On an indoor quadcopter, each rotor needs something that meets a wall before the blades do. Users pull it off and push it on by hand. Take the motor axis and the top of the motor's neck as zero.

- The neck is 7.75 mm across and 3 mm high, with four ribs at 90 degrees, two of them in line with the arm. They are 1 mm wide and reach out to radius 4.05 up to 0.8 mm below the top, then slope into the neck by 0.5 mm below it. Under the neck is the motor's pod, 9 mm across at its top and 9.14 mm at 4 mm below zero; beside it, only the arm reaches that high.
- The propeller's hub, 3 mm across, stands on the axis from height 0 up.
- The blades reach radius 15.5. Their lowest edge is 1.4 mm up at radius 9.5 and 1.6 mm up at 12.5.
- The craft's arm runs inward from the neck; within 6.8 mm of the axis its roof is 2.2 mm or more below zero.
- The craft may be 85 mm wide; that leaves 26 mm from this axis to either outer side.

Loads are slow bumps of a 17 g craft. Every gram costs flight time. 800,000 a year; the mould opens straight.

Bumps and low mass suit PP, injection moulded, with the parting following the spokes up to the rail.

The collar's 7.67 mm bore is 0.08 mm tight on the neck, a push fit that fingers can undo. Its 0.8 mm cap stops on the neck's top, and a 4.1 mm hole clears the hub by 0.55 mm. The blades don't pass that hole, so the propeller comes off before the guard and goes back on after it. Keyways take the four ribs, so the guard can't turn. They thin the 9 mm collar's wall from 0.67 to 0.49 mm, and filling there has to be tried. By the keyways alone, the guard would also go on a quarter or half turn wrong, with its rail in the path of the next propeller, whose axis is 33 mm away. An odd rib wouldn't surely prevent that, as the ribs stand only 0.18 mm out of the neck and PP gives. So the collar has three stops, one under the middle spoke and one at 90 degrees to each side. They reach 1.9 mm below its foot, 0.2 mm clear of the pod under the neck. On a guard turned wrong, one of them lands on the arm's roof, which is 2.3 mm below zero there, and holds the guard 2.1 + 1.9 - 2.3 = 1.7 mm too high. Bore and neck grip each other over only 1.5 mm, so the guard stays loose until the middle spoke points away from the craft. The stops add about 7 mg to a guard.

Three spokes, 0.9 x 1.1 mm, run out nearly level, the middle one about 0.9 mm and the outer two about 1.6 mm under the blades, then rise to the rail. The rail has a 21 mm radius, which puts it about 4.5 mm outside the blade tips. Its 141 degree arc covers both outer sides of the craft.

The spokes' thinness is the price of low mass: I estimate that 0.6 N on the rail bends it to the blade. The rail doesn't get to use its 4.5 mm gap, because a push on it, about 5 mm above the spokes, also lifts the middle spoke, which has only 0.9 mm to the blades. Bent evenly, a spoke that rises 0.9 mm at 9.7 mm from the collar has turned by 2 x 0.9 / 9.7² x 12.7 = 0.24 rad at its knee, and the rail has moved in by about 0.24 x 5 mm = 1.2 mm. The stop under this spoke stiffens its first millimetre; I leave that out, which errs on the safe side. That takes up 1/2 x 0.6 N x 1.2 mm = 0.36 mJ, which is the 17 g craft at 0.2 m/s on one guard. A faster bump reaches the blade, so bumps at the craft's own pace have to be tried before the mould is cut.

The part in CadQuery (millimetres):

```python
"""Guard. z is the motor axis, with z = 0 at the collar's foot, 2.1 mm below the neck's top; +x points away from the craft."""

import math
import cadquery as cq

LEAD_IN = 0.3
FIT = 0.1  # round a part that is only located
NECK_D, NECK_TOP = 7.75, 20.7
NECK_RIB_W, NECK_RIB_R = 1, 4.05
COLLAR_D = 9
COLLAR_Z, COLLAR_TOP, COLLAR_EDGE = 18.6, 21.5, 0.7
COLLAR_GRIP = 0.08  # a plain push fit that two fingers pull off
COLLAR_HOLE = 4.1
COLLAR_NOTCH_W, COLLAR_NOTCH_H, COLLAR_TAB_W = 3.8, 0.35, 0.6  # over the arm, with a tab in its middle
STOP_R, STOP_T, STOP_W, STOP_L = 4.8, 0.7, 1, 1.9  # beside the pod; one lands on the arm if the guard is turned wrong
CAGE_Z, CAGE_TILT = 19.2, 5  # spokes and rail lean up toward the outside
RAIL_R, RAIL_H, RAIL_ARC = 21, 4.4, 141
RAIL_W, RAIL_T, RAIL_LEAN = 1.9, 0.9, 62
SPOKE_W, SPOKE_H = 0.9, 1.1
SPOKE_ROOT, SPOKE_KNEE, SPOKE_BEND = 4.1, (17.2, 0.9), 4
CORNER_R = 1.7

ORIGIN, UP = cq.Vector(0, 0, 0), cq.Vector(0, 0, 1)
RAIL_TOP = cq.Vector(RAIL_R, 0, RAIL_H)
SPOKE_RISE = cq.Vector(RAIL_R - SPOKE_KNEE[0], 0, RAIL_H - SPOKE_KNEE[1]).normalized()


def oval(centre, heading, up, width, height):
    """An elliptical section square to heading, with its height along up."""
    x_dir = (up - heading * up.dot(heading)).normalized()
    return cq.Wire.makeEllipse(height / 2, width / 2, centre, heading, x_dir)


def spoke(short):
    """A spoke along +x that ends so far short of the rail."""
    end = RAIL_TOP - SPOKE_RISE * short
    root = cq.Vector(SPOKE_ROOT, 0, 0)
    knee = cq.Vector(SPOKE_KNEE[0], 0, SPOKE_KNEE[1])
    heading = (knee - root).normalized()
    setback = SPOKE_BEND * math.tan(heading.getAngle(SPOKE_RISE) / 2)
    bend_start, bend_end = knee - heading * setback, knee + SPOKE_RISE * setback
    path = (
        cq.Workplane("XZ")
        .moveTo(root.x, root.z)
        .lineTo(bend_start.x, bend_start.z)
        .tangentArcPoint((bend_end.x, bend_end.z), relative=False)
        .lineTo(end.x, end.z)
        .wire()
        .val()
    )
    return cq.Workplane(obj=cq.Solid.sweep(oval(root, heading, UP, SPOKE_W, SPOKE_H), [], path))


def rail_corner():
    """The bend from a spoke on +x into the rail, which leaves toward -y."""
    turn = CORNER_R / RAIL_R
    lean = math.radians(RAIL_LEAN)
    outward = cq.Vector(math.cos(turn), -math.sin(turn), 0)
    onward = cq.Vector(-math.sin(turn), -math.cos(turn), 0)
    across = outward * math.cos(lean) + UP * math.sin(lean)
    start, end = RAIL_TOP - SPOKE_RISE * CORNER_R, outward * RAIL_R + UP * RAIL_H
    path = cq.Edge.makeBezier(
        [start, start + SPOKE_RISE * (0.55 * CORNER_R), end - onward * (0.55 * CORNER_R), end]
    )
    first_up, last_up = SPOKE_RISE.cross(cq.Vector(0, 1, 0)), across.cross(onward) * -1
    sections = []
    for k in range(7):
        f = k / 6
        blend = f * f * (3 - 2 * f)
        sections.append(oval(path.positionAt(f), path.tangentAt(f), first_up * (1 - blend) + last_up * blend,
                             SPOKE_W + (RAIL_W - SPOKE_W) * blend, SPOKE_H + (RAIL_T - SPOKE_H) * blend))
    return cq.Workplane(obj=cq.Solid.makeLoft(sections)), sections[-1], math.degrees(turn)


def make_cage():
    """Rail and spokes, before they are tilted."""
    corner, rail_section, turn = rail_corner()
    corner = corner.rotate((0, 0, 0), (0, 0, 1), RAIL_ARC / 2)
    rail_section = rail_section.rotate(ORIGIN, UP, RAIL_ARC / 2)
    # the middle spoke spreads into the rail
    fork = cq.Solid.makeLoft([
        oval(RAIL_TOP - SPOKE_RISE * back, SPOKE_RISE, UP, width, height)
        for back, width, height in ((CORNER_R, SPOKE_W, SPOKE_H), (1.2, 1.05, 1), (0.7, 1.6, 0.8), (0.1, 2.8, 0.5))
    ])
    rail = cq.Solid.revolve(rail_section, [], RAIL_ARC - 2 * turn, ORIGIN, cq.Vector(0, 0, -1))
    cage = cq.Workplane(obj=rail).union(corner).union(corner.mirror("XZ"))
    rod = spoke(CORNER_R)
    for angle in (-RAIL_ARC / 2, 0, RAIL_ARC / 2):
        cage = cage.union(rod.rotate((0, 0, 0), (0, 0, 1), angle))
    return cage.union(cq.Workplane(obj=fork))


def make_guard():
    height, seat, bore = COLLAR_TOP - COLLAR_Z, NECK_TOP - COLLAR_Z, (NECK_D - COLLAR_GRIP) / 2

    root, outside = COLLAR_D / 2 - 0.2, STOP_R + STOP_T
    stop = (
        cq.Workplane("XZ")
        .polyline([(root, 0), (STOP_R, 0), (STOP_R, -STOP_L), (outside, -STOP_L), (outside, 0.9), (root, 2.1)])
        .close()
        .extrude(STOP_W / 2, both=True)
    )

    guard = (
        cq.Workplane("XY")
        .circle(COLLAR_D / 2)
        .extrude(height)
        .faces(">Z")
        .edges()
        .fillet(COLLAR_EDGE)
        .rotate((0, 0, 0), (0, 0, 1), 180)  # seam away from the spokes
    )
    guard = guard.union(
        make_cage().rotate((0, 0, 0), (0, 1, 0), -CAGE_TILT).translate((0, 0, CAGE_Z - COLLAR_Z))
    )
    for angle in (-90, 0, 90):  # everywhere but over the arm
        guard = guard.union(stop.rotate((0, 0, 0), (0, 0, 1), angle))

    # notch over the arm
    notch_y = (COLLAR_NOTCH_W + COLLAR_TAB_W) / 4
    notch = (
        cq.Workplane("XY")
        .pushPoints([(-COLLAR_D / 2, -notch_y), (-COLLAR_D / 2, notch_y)])
        .rect(COLLAR_D, (COLLAR_NOTCH_W - COLLAR_TAB_W) / 2)
        .extrude(COLLAR_NOTCH_H)
    )
    hollow = (
        cq.Workplane("XZ")
        .polyline([(0, 0), (bore + 0.15, 0), (bore, LEAD_IN), (bore, seat), (COLLAR_HOLE / 2, seat),
                   (COLLAR_HOLE / 2, height - 0.2), (COLLAR_HOLE / 2 + 0.2, height), (0, height)])
        .close()
        .revolve(360, (0, 0, 0), (0, 1, 0))
    )
    # keyways for the neck's ribs
    keyways = (
        cq.Workplane("XY")
        .rect(2 * NECK_RIB_R, NECK_RIB_W + FIT)
        .extrude(seat)
        .union(cq.Workplane("XY").rect(NECK_RIB_W + FIT, 2 * NECK_RIB_R).extrude(seat))
        .intersect(cq.Workplane("XY").circle(NECK_RIB_R - COLLAR_GRIP / 2).extrude(seat))
    )
    return guard.cut(notch).cut(hollow).cut(keyways)


result = make_guard()
```
